Pump, temperature probe and safety cut-out of a benchtop chiller are reached through an opening in its flat rear panel, 152 mm wide and 239 high with 5 mm corners, and this part closes that opening from outside. Measured from the opening's middle, the cabinet's corner posts stand at x ±93.8 and the heads of two screws end 128.6 below. Mains wiring runs in the same cabinet, so the part may come off only with a tool and must be earthed through the panel; it carries no load, stands in indoor air that can be damp, and is needed 1,500 times a year.

A flat plate is enough here, because the rear panel backs it on all four sides of the opening. It is 1.2 mm DC01, laser-cut and powder-coated, with no folds.

At 182 × 254 mm it overlaps the opening by 15 mm at the sides and 7.5 at top and bottom. That leaves 2.8 mm to each corner post and 1.6 to the screw heads below.

Six M4 screws hold it, three on each side at x ±85 and 119 mm apart. They lie 9 mm outside the opening, where the panel has room for pressed nuts, and they make the cover removable only with a tool. Toothed washers under their heads bite through the paint and earth the plate. The 4.8 mm holes give each screw 0.4 mm of play all round, for the tolerance between the two sheets. The corners are rounded to 3 mm.

The model, in CadQuery:

```python
"""Service cover."""

import cadquery as cq

T = 1.2  # sheet thickness
CLEAR = {3: 3.4, 4: 4.8, 5: 5.5}
COVER_W, COVER_H = 182, 254
COVER_SCREW_X, COVER_SCREW_PITCH = 85, 119

cover = (
    cq.Workplane("XY")
    .box(COVER_W, COVER_H, T, centered=(True, True, False))
    .edges("|Z")
    .fillet(3)
    .faces(">Z")
    .workplane(origin=(0, 0, T))
    .rarray(2 * COVER_SCREW_X, COVER_SCREW_PITCH, 2, 3)
    .hole(CLEAR[4])
)

result = cover
```
